- Job: lock a shoulder joint by dropping into one of 36 holes in a hardened ring.
- Datum: rear face of the guide, z = 0. The guide is a reamed 5.00 bore up to z = 11.
- Ring: starts at z = 11.5, 3 thick, holes of 3.5 at 26 from the joint's axis.
- A spring, 4.6 outside and 3.6 inside, pushes from behind and bears at z = 0 when locked.
- A cable stud with an M3 thread enters 3.5 from behind and pulls it back by 3.5.
- The joint holds 68 N m locked, and must not throw the plunger out. With 230 N of side load left on it, a pull of 70 N has to free it.
- Sweat, little care. Quantity: 20 a year.

68 N m at 26 mm is 2.6 kN sideways on a pin that fits a 3.5 hole. At the nose's 3.45 root that is 280 MPa in shear, so it is turned from 420 stainless, hardened, and ground to 4.96 to slide in the guide.

The body is 11.5 long: it fills the guide and its shoulder stops on the ring. The nose stands 2.4 beyond and tapers 6° a side to 2.95. Under full load the taper pushes back with 2.6 kN x tan 6° = 275 N; friction at nose and guide holds that if their coefficients add up to 0.11. With 230 N on it I expect it to come out at about 55 N, still to be tested. Drawn back by 3.5, the tip clears the ring by 1.1.

The M3 thread is 4.5 deep in a 6 mm hole, which leaves the front 5.5 of the body solid where the side load enters.

CAD program (CadQuery, mm):

```python
"""Plunger."""

import cadquery as cq

LOCK_RING_Z = 11.5
LENGTH = 13.9
D = 4.96
TIP_D0, TIP_D1 = 3.45, 2.95
EDGE = 0.2
THREAD_D, PITCH = 3, 0.5
THREAD_DEPTH, DRILL_DEPTH = 4.5, 6

# radius of the tapered tip where its end chamfer starts
tip_r = TIP_D1 / 2 + EDGE * (TIP_D0 - TIP_D1) / 2 / (LENGTH - LOCK_RING_Z)

body = (
    cq.Workplane("XZ")
    .polyline([
        (0, 0),
        (D / 2 - EDGE, 0),
        (D / 2, EDGE),
        (D / 2, LOCK_RING_Z - EDGE),
        (D / 2 - EDGE, LOCK_RING_Z),
        (TIP_D0 / 2, LOCK_RING_Z),
        (tip_r, LENGTH - EDGE),
        (TIP_D1 / 2 - EDGE, LENGTH),
        (0, LENGTH),
    ])
    .close()
    .revolve(360, (0, 0, 0), (0, 1, 0))
)

# tapped hole in the bottom: core drill, then the thread's full diameter
tap_drill = cq.Workplane("XY").circle((THREAD_D - PITCH) / 2).extrude(DRILL_DEPTH)
thread = cq.Workplane("XY").circle(THREAD_D / 2).extrude(THREAD_DEPTH)

result = body.cut(tap_drill).cut(thread)
```
